The frame carries a robot's arm round its vertical axis. Datum: that axis at floor level, x forward, z up.

- Below: reducer case, face z 238, pilot 174 mm, twelve M8 on a 191 mm circle. The base's neck, 220 mm inside, ends at z 244.
- Shoulder axis: x 150, z 445, along y. Same reducer interface at y −96. Its motor's plate, 216 × 12 mm, seats at y +6, with six M8 on a 194 mm circle. A countershaft in 35 mm bearings runs at x 210.75.
- Upright motor: x −146.25, face z 325, pilot 70 mm, four M8 on a 94 mm square; idler at x −90.75.
- Cable tubes, 45 mm, on both axes.
- Stop pin on a 10 mm pivot along x, at x 172, z 268.
- Arm's stops: two 25 mm rubber buffers, at 152 mm radius about the shoulder axis, y −88.
- Cap of the side opening: 72 mm, four M4 on a 60 mm circle, at x 8, z 372, y +100.

Fitters tie the harness inside by hand. The whole robot, 272 kg, is lifted by the frame. Peak torque is 2,400 N·m about the vertical and 2,600 N·m about the shoulder. Gears run in oil; coolant sprays outside. We need 2,000 a year.

The frame must join two crossed axes stiffly and still be hollow for cables and hands. That calls for a cored casting. Ductile iron gives stiffness and takes threads well, so it is sand cast and then milled on its seats.

The rear wall is 10 mm thick and the shoulder barrel 12 mm. A deck of 9 to 11 mm separates the idler's oil chamber from the dry cable room above.

Each reducer sits in a bored pilot with twelve M8 threads, 17 or 18 mm deep. At 30 kN a screw and friction of 0.12, they hold 12 × 30,000 × 0.12 × 0.0955 = 4,100 N·m, against the 2,600 N·m peak. Two of the lower reducer's threads open into the idler's oil chamber after 15 mm, and the motor plate's six run through a web of 10 to 12 mm into the cable room, so threadlocker must seal these eight.

The countershaft's bearing bore is cut from the motor's side. A curved hand hole, 40 mm wide, lies under the motor plate, so that plate closes it. A second opening of 48 mm in the side reaches the rest of the harness. A slot underneath lets the stop pin swing.

The part in FreeCAD (millimetres):

```python
"""Frame."""

import math
import FreeCAD as App
import Part
from FreeCAD import Vector

SHOULDER_Z, SHOULDER_X = 445, 150
SHOULDER = (SHOULDER_X, SHOULDER_Z)
SEAT = 0.01
SLIP = 0.05
LEAD_IN = 0.5
MARK_D, MARK_DEPTH = 3, 0.8  # zero marks, a pair across each joint
EDGE_BREAK = 0.3  # on cut edges that a hand meets; on the castings it is cut but not drawn
PITCH = {4: 0.7, 8: 1.25, 10: 1}
TAP_DRILL = {4: 3.3, 8: 6.8, 10: 9}
CENTRE = [(0, 0)]


def spot(axis, u, v, w):
    """The point at w along an axis and (u, v) across it: x has (y, z), y has (x, z), z has (x, y)."""
    return Vector(*{"x": (w, u, v), "y": (u, w, v), "z": (u, v, w)}[axis[-1]])


def sense(side):
    return -1 if side[0] == "-" else 1


def polar(radius, angle, about=(0, 0)):
    return about[0] + radius * math.cos(math.radians(angle)), about[1] + radius * math.sin(math.radians(angle))


def bolt_circle(d, count, start=0, about=(0, 0)):
    return [polar(d / 2, start + 360 * k / count, about) for k in range(count)]


def grid(width, height, about=(0, 0)):
    return [(about[0] + i * width / 2, about[1] + j * height / 2) for i, j in ((1, 1), (-1, 1), (-1, -1), (1, -1))]


def rect(u0, u1, v0, v1, r=0):
    return [(u0, v0, r), (u1, v0, r), (u1, v1, r), (u0, v1, r)]


def octagon(half, corner, about=(0, 0), r=0):
    quarter = [(half, half - corner, r), (half - corner, half, r)]
    return [p for k in range(4) for p in swung(quarter, 90 * k, about)]


def swung(corners, angle, to=(0, 0)):
    """Corners turned about the origin, then shifted."""
    c, s = polar(1, angle)
    return [(to[0] + c * u - s * v, to[1] + s * u + c * v, *rest) for u, v, *rest in corners]


def arch(inner, outer, middle, half, r):
    """A curved slot between two radii, which spans half an angle to each side of its middle."""
    def rim(radius):
        c, s = polar(1, half)
        return [(*polar(radius, middle - half), r), (*polar(radius / c, middle), radius - (r + 1) * c / s), (*polar(radius, middle + half), r)]
    return rim(outer) + rim(inner)[::-1]


def rounded_face(points, radii):
    """A flat face through corner points, each rounded by its radius."""
    stations = []
    for k, (p, r) in enumerate(zip(points, radii)):
        if not r:
            stations.append([p])
            continue
        back, on = (points[k - 1] - p).normalize(), (points[(k + 1) % len(points)] - p).normalize()
        half = back.getAngle(on) / 2
        stations.append([p + back * (r / math.tan(half)), p + (back + on).normalize() * (r / math.sin(half) - r), p + on * (r / math.tan(half))])
    edges = []
    for here, there in zip(stations, stations[1:] + stations[:1]):
        if len(here) == 3:
            edges.append(Part.Arc(*here).toShape())
        if (there[0] - here[-1]).Length > 1e-6:
            edges.append(Part.makeLine(here[-1], there[0]))
    return Part.Face(Part.Wire(edges))


def outline(axis, w, corners):
    """A face across an axis, from corners (u, v) or (u, v, radius)."""
    return rounded_face([spot(axis, c[0], c[1], w) for c in corners], [c[2] if len(c) > 2 else 0 for c in corners])


def pad(axis, corners, a, b):
    """Extrudes an outline from a to b."""
    return outline(axis, min(a, b), corners).extrude(spot(axis, 0, 0, abs(b - a)))


def boss(axis, d, a, b, at=(0, 0)):
    """A cylinder from a to b."""
    return Part.makeCylinder(d / 2, abs(b - a), spot(axis, *at, min(a, b)), spot(axis, 0, 0, 1))


def blend(axis, sections):
    """Lofts through (w, corners) sections."""
    return Part.makeLoft([outline(axis, w, corners).OuterWire for w, corners in sections], True, True)


def turned(axis, profile, at=(0, 0)):
    """Revolves (diameter, w) or (diameter, w, radius) corners."""
    half = rounded_face([spot(axis, at[0] + c[0] / 2, at[1], c[1]) for c in profile], [c[2] if len(c) > 2 else 0 for c in profile])
    return half.revolve(spot(axis, *at, 0), spot(axis, 0, 0, 1), 360)


def joined(shape, *tools):
    for tool in tools:
        shape = shape.fuse(tool).removeSplitter()
    return shape


def without(shape, *tools):
    for tool in tools:
        shape = shape.cut(tool).removeSplitter()
    return shape


def hollow(side, at, wall):
    """Tools for a hole with a wall of (diameter, w) corners at each place."""
    return [turned(side, [(0, wall[0][1]), *wall, (0, wall[-1][1])], p) for p in at]


def grooved(side, at, d, top, floor):
    return hollow(side, at, [(d, top), (d, floor)])


def bored(side, at, d, top, floor):
    """A bored or reamed seat with a lead-in."""
    return hollow(side, at, [(d + 2 * LEAD_IN, top), (d, top - sense(side) * LEAD_IN), (d, floor)])


def sunk(side, at, d, top, floor):
    """A flat-bottomed recess or counterbore."""
    return hollow(side, at, [(d, top), (d, floor)])


def tapped(side, at, d, top, depth):
    up = sense(side)
    floor = top - up * depth
    return hollow(side, at, [(d, top), (d, floor), (TAP_DRILL[d], floor), (TAP_DRILL[d], floor - up * 2 * PITCH[d])])


def mouth(point, out):
    """The placement of a hole's mouth, with z out of the material."""
    return App.Placement(point, App.Rotation(Vector(0, 0, 1), out))


def oil_port(point, out, wall):
    """An M10x1 hole for a flush plug, drilled through a wall into an oil chamber."""
    d, depth, further = 10, 11, max(wall - 9, 5)
    floor, point_depth = -depth - further - 2 * PITCH[d], 0.3 * TAP_DRILL[d]
    profile = [(0, 0.5), (d, 0.5), (d, -depth), (TAP_DRILL[d], -depth), (TAP_DRILL[d], floor), (0, floor - point_depth)]
    return turned("z", profile).transformed(mouth(point, out).toMatrix())


def mark(place):
    """Spot-drills a zero mark and breaks its mouth."""
    dot = turned("z", [(0, 0.5), (MARK_D + 2 * EDGE_BREAK + 1, 0.5), (MARK_D, -EDGE_BREAK), (MARK_D, -MARK_DEPTH), (0, -MARK_DEPTH - 0.3 * MARK_D)])
    return dot.transformed(place.toMatrix())


def radial(radius, angle, z):
    return mouth(Vector(*polar(radius, angle), z), Vector(*polar(1, angle), 0))


GEAR_MODULE = 1.5
MAIN_PINION, IDLER, CENTRE_WHEEL = 17, 57, 64  # teeth


def centres(a, b):
    return GEAR_MODULE * (a + b) / 2


LARGE_BODY, LARGE_FLANGE, LARGE_SEAT, LARGE_LENGTH = 174, 210, 50, 62  # the large reducer
LARGE_CASE_HOLES = bolt_circle(191, 12, 15)
SLEEVE_RISE = 6
MOTOR_SIDE, MOTOR_HOLES, MOTOR_PILOT = 118, 94, 70
OUTPUT_1, OUTPUT_2 = 188, -146  # output faces of the reducers: z, y
WHEEL_1, WHEEL_2 = (face + LARGE_LENGTH + SLEEVE_RISE for face in (OUTPUT_1, OUTPUT_2))
OIL_WALL = 16
DRY_FROM = 24
DRY_TO = 58
POCKET_FLOOR = 66
PLATE_FROM = 84
PLATE = 12
COUNTER_SEAT = 19
CIRCLIP_AT = 62
TUBE_D = 45
COUNTER_X = centres(MAIN_PINION, CENTRE_WHEEL)
IDLER_X = -centres(IDLER, CENTRE_WHEEL)
MOTOR_1_X = IDLER_X - centres(IDLER, MAIN_PINION)
COUNTER_BEARING_D = 35
CIRCLIP_D, CIRCLIP_WIDTH = 37, 1.5


def housed(outside):
    """The N7 bore that grips an outer ring."""
    return round(outside - 2 * SEAT, 2)


SYNC_ANGLE = -122
FRAME_SEAT, FRAME_UNDER, FRAME_DECK, MOTOR_1_Z = OUTPUT_1 + LARGE_SEAT, 246, 282, 325
BARREL_D, BARREL_Y = 250, -70
SEAT_2, PLATE_2 = OUTPUT_2 + LARGE_SEAT, WHEEL_2 + PLATE_FROM
PLATE_2_D, PLATE_2_HOLES = 216, bolt_circle(194, 6, 30)
COUNTER_2 = (SHOULDER_X + COUNTER_X, SHOULDER_Z)
MOTOR_1 = (MOTOR_1_X, 0)
STOP_PIN_X = 172
STOP_PIVOT = 268
SPOUT, SPOUT_D, SPOUT_Y, SPOUT_HOLES = (8, 372), 72, 100, bolt_circle(60, 4, 45)
IDLER_BOSS, TIE_BRIDGES = 290, [((12, 334), 90, 0), ((67, 406), 32, -26)]  # middle, slope and y of each bridge
LEAD_WINDOW = rect(40, 66, -22, 22, 4)  # under the sockets in a main motor's flange
PAD_TOP = 586
EYE, EYE_WINDOW, EYE_Y, EYE_CHAMFER = [(-16, 450), (-12, 562, 38), (122, 574), (122, 540)], [(2, 484, 5), (4, 546, 20), (66, 548, 6)], (-10, 6), 0.5  # lifting eye
FRAME_MARKS = [radial(122, SYNC_ANGLE, FRAME_UNDER + 3), mouth(Vector(SHOULDER_X, -57, PAD_TOP), Vector(0, 0, 1))]
CHIN_ROWS = [(FRAME_UNDER, 204, 80), (290, 204, 66), (372, 240, 14)]  # z, front, motor side


def countershaft_cuts(centre, wheel, end):
    """Seats of a cable tube and a countershaft, and the pocket of the motor's gear pair. The pinion's room ends short of the reducer's O-ring."""
    counter = [(centre[0] + COUNTER_X, centre[1])]
    return [
        *bored("-y", [centre], TUBE_D, wheel + OIL_WALL, wheel + DRY_FROM + 3),
        *sunk("+y", [centre], 67, wheel + PLATE_FROM, wheel + POCKET_FLOOR),
        *sunk("+y", counter, 67, wheel + PLATE_FROM, wheel + POCKET_FLOOR),
        *bored("+y", counter, housed(COUNTER_BEARING_D), wheel + POCKET_FLOOR, wheel + COUNTER_SEAT),
        *sunk("+y", counter, 30.5, wheel + COUNTER_SEAT, end),
        *grooved("+y", counter, CIRCLIP_D, wheel + CIRCLIP_AT + CIRCLIP_WIDTH + 0.1, wheel + CIRCLIP_AT),
    ]


FRAME_CUTS = [
    *bored("-z", CENTRE, LARGE_BODY, FRAME_SEAT, WHEEL_1 - 3),
    *sunk("-z", CENTRE, 108, WHEEL_1 - 3, WHEEL_1 + OIL_WALL),
    *bored("-z", CENTRE, TUBE_D, WHEEL_1 + OIL_WALL, FRAME_DECK + 3),
    *tapped("-z", LARGE_CASE_HOLES, 8, FRAME_SEAT, 18),
    *bored("+z", [MOTOR_1], MOTOR_PILOT, MOTOR_1_Z, MOTOR_1_Z - 5),
    *sunk("+z", [MOTOR_1], 34, MOTOR_1_Z - 5, WHEEL_1 + 12),
    *tapped("+z", grid(MOTOR_HOLES, MOTOR_HOLES, MOTOR_1), 8, MOTOR_1_Z, 16),
    *sunk("+z", [(IDLER_X, 0)], 24, MOTOR_1_Z, IDLER_BOSS),
    *bored("+z", [(IDLER_X, 0)], 20, IDLER_BOSS, WHEEL_1 + 14),
    *bored("-y", [SHOULDER], LARGE_BODY, SEAT_2, WHEEL_2 + OIL_WALL),
    *tapped("-y", swung(LARGE_CASE_HOLES, 0, SHOULDER), 8, SEAT_2, 17),
    *sunk("+y", [SHOULDER], PLATE_2_D + 2 * SLIP, PLATE_2 + PLATE, PLATE_2),
    *countershaft_cuts(SHOULDER, WHEEL_2, WHEEL_2 + OIL_WALL - 5),
    *tapped("+y", swung(PLATE_2_HOLES, 0, SHOULDER), 8, PLATE_2, 16),
    *tapped("+y", swung(SPOUT_HOLES, 0, SPOUT), 4, SPOUT_Y, 10),
    *bored("+x", [(0, STOP_PIVOT)], 10 - 2 * SEAT, 204, 144),
]
FRAME_PORTS = [*[oil_port(Vector(-120, s * MOTOR_SIDE / 2, WHEEL_1 + 7), Vector(0, s, 0), 20) for s in (-1, 1)],
               *[oil_port(spot("y", *polar(105.5, a, SHOULDER), WHEEL_2 - 1), spot("y", *polar(1, a), 0), 19) for a in (90, -60)]]


def cast_room():
    room = joined(
        pad("y", [(-46, FRAME_DECK, 5), (-46, 412, 5), (66, 518, 5), (150, 445), (136, 330, 5), (136, FRAME_DECK, 5)], -38, -4),
        pad("y", [(-46, FRAME_DECK, 5), (-46, 408, 5), (12, 462, 5), (22, 392, 20), (70, 332, 20), (136, 308, 5), (136, FRAME_DECK, 5)], -5, 38),
        turned("y", [(0, WHEEL_2 + DRY_FROM), (226, WHEEL_2 + DRY_FROM, 5), (226, PLATE_2 - 12, 5), (0, PLATE_2 - 12)], SHOULDER),
        pad("z", rect(-196, -40, -40, 40, 6), FRAME_DECK, MOTOR_1_Z - 12),
        pad("z", swung(LEAD_WINDOW, 0, MOTOR_1), 300, MOTOR_1_Z),
        pad("y", swung(arch(42, 82, 205, 55, 8), 0, SHOULDER), -10, PLATE_2 + 3),  # hand hole to the harness, under the motor plate
        boss("y", 48, 30, SPOUT_Y, SPOUT),
    )
    room = without(
        room,
        boss("z", 52, 270, MOTOR_1_Z, MOTOR_1),
        boss("z", 34, 270, IDLER_BOSS + 2, (IDLER_X, 0)),
        boss("y", 48, -60, 10, COUNTER_2),
    )
    for middle, slope, y in TIE_BRIDGES:
        posts = [boss("y", 9, -60, 40, p) for p in swung([(-15, 0), (15, 0)], slope, middle)]
        room = without(room, *posts, pad("y", swung(rect(-15, 15, -3.5, 3.5), slope, middle), y - 4, y + 4))
    return without(room, pad("y", swung(rect(-43, COUNTER_X + 60, -43, 43, 42), 0, SHOULDER), WHEEL_2 + DRY_TO, 10))


def lifting_eye():
    eye = pad("y", EYE, *EYE_Y).cut(pad("y", EYE_WINDOW, *EYE_Y))
    rims = [e for e in eye.Edges if e.BoundBox.YLength < 0.1]
    return eye.makeChamfer(EYE_CHAMFER, rims)  # spares the hand; lift by a shackle, as these edges would cut a textile sling


def cast_frame():
    def flank(inset):
        return [(-56 + inset, 270), (-56 + inset, 421 - inset / 2), (66 + inset, 536 - inset / 2), (150, 445), (150, 270)]

    frame = joined(
        turned("z", [(0, FRAME_SEAT), (LARGE_FLANGE, FRAME_SEAT), (LARGE_FLANGE, FRAME_UNDER), (244, FRAME_UNDER), (244, 252, 3), (214, FRAME_DECK, 3), (0, FRAME_DECK)]),
        pad("z", octagon(59, 10, MOTOR_1, 2), FRAME_UNDER, MOTOR_1_Z),
    )
    frame = without(frame, pad("y", [(-207, 262), (-174, FRAME_UNDER), (-207, FRAME_UNDER)], -60, 60))
    frame = joined(
        frame,
        pad("z", rect(-95, -30, -49, 47), 270, MOTOR_1_Z - 3),
        pad("z", rect(-95, -74, -27, 27, 3), MOTOR_1_Z - 4, MOTOR_1_Z),
        blend("y", [(-58, flank(20)), (-42, flank(0)), (40, flank(0)), (48, flank(8))]),
        blend("z", [(z, [(60, -56), (x - 20, -56), (x, -36), (x, y - 20), (x - 20, y), (60, y - (x - 80) / 5)]) for z, x, y in CHIN_ROWS]),
        turned("y", [(0, SEAT_2), (LARGE_FLANGE, SEAT_2), (LARGE_FLANGE + 2, BARREL_Y, 3), (BARREL_D, BARREL_Y, 4), (BARREL_D, PLATE_2 + PLATE, 4), (0, PLATE_2 + PLATE)], SHOULDER),
    )
    frame = without(
        frame,
        turned("y", [(0, PLATE_2 + 2), (PLATE_2_D - 4, PLATE_2 + 2), (PLATE_2_D - 4, PLATE_2 + PLATE), (228, PLATE_2 + PLATE), (290, 90), (0, 90)], SHOULDER),  # motor cup
        pad("z", [(70, 18), (24, 50), (150, 50), (150, 18)], 470, 560),
    )
    frame = joined(frame, pad("y", [(112, 560), (120, PAD_TOP, 4), (166, PAD_TOP, 4), (180, 560)], -62, 12))  # calibration pad
    frame = without(frame, pad("y", EYE_WINDOW, *EYE_Y))
    frame = joined(
        frame,
        lifting_eye(),
        boss("y", 20, -18, 14, (78, 556)),
        pad("y", swung(arch(100, 117, 208, 24, 3), 0, SHOULDER), SEAT_2 + 3, BARREL_Y + 2),  # lip over the stop block
        pad("y", [(8, 358, 2), (44, 384, 2), (84, 350), (150, 326), (150, 270, 2), (100, 270, 2), (96, 318, 4), (38, 314, 2)], -100, -50),  # stop block of axis 2
        turned("y", [(0, 30), (SPOUT_D - 6, 30), (SPOUT_D - 6, SPOUT_Y - 22), (SPOUT_D, SPOUT_Y - 18), (SPOUT_D, SPOUT_Y), (0, SPOUT_Y)], SPOUT),
    )
    return without(
        frame,
        cast_room(),
        pad("z", [(0, -48), (-112, -48, 30), (-165, -16, 12), (-165, 16, 12), (-112, 48, 30), (0, 48)], WHEEL_1 - 3, WHEEL_1 + OIL_WALL - 1),  # idler chamber
        pad("z", rect(IDLER_X - 27, -40, -27, 27, 20), WHEEL_1, WHEEL_1 + OIL_WALL + 1),  # room over its hub
        pad("z", rect(IDLER_X - 13.5, -60, -14, 14, 13), WHEEL_1 - 5.5, WHEEL_1),  # and under its cap
        blend("z", [(FRAME_UNDER, rect(STOP_PIN_X - 15, STOP_PIN_X + 15, -20, 20, 8)), (STOP_PIVOT + 20, rect(STOP_PIN_X - 14, STOP_PIN_X + 14, -18, 18, 8))]),  # the stop pin swings here
    )


frame = cast_frame()
frame = frame.cut(FRAME_CUTS).removeSplitter()
frame = frame.cut(FRAME_PORTS).removeSplitter()
frame = frame.cut([mark(place) for place in FRAME_MARKS]).removeSplitter()

result = frame
Part.show(result)
```
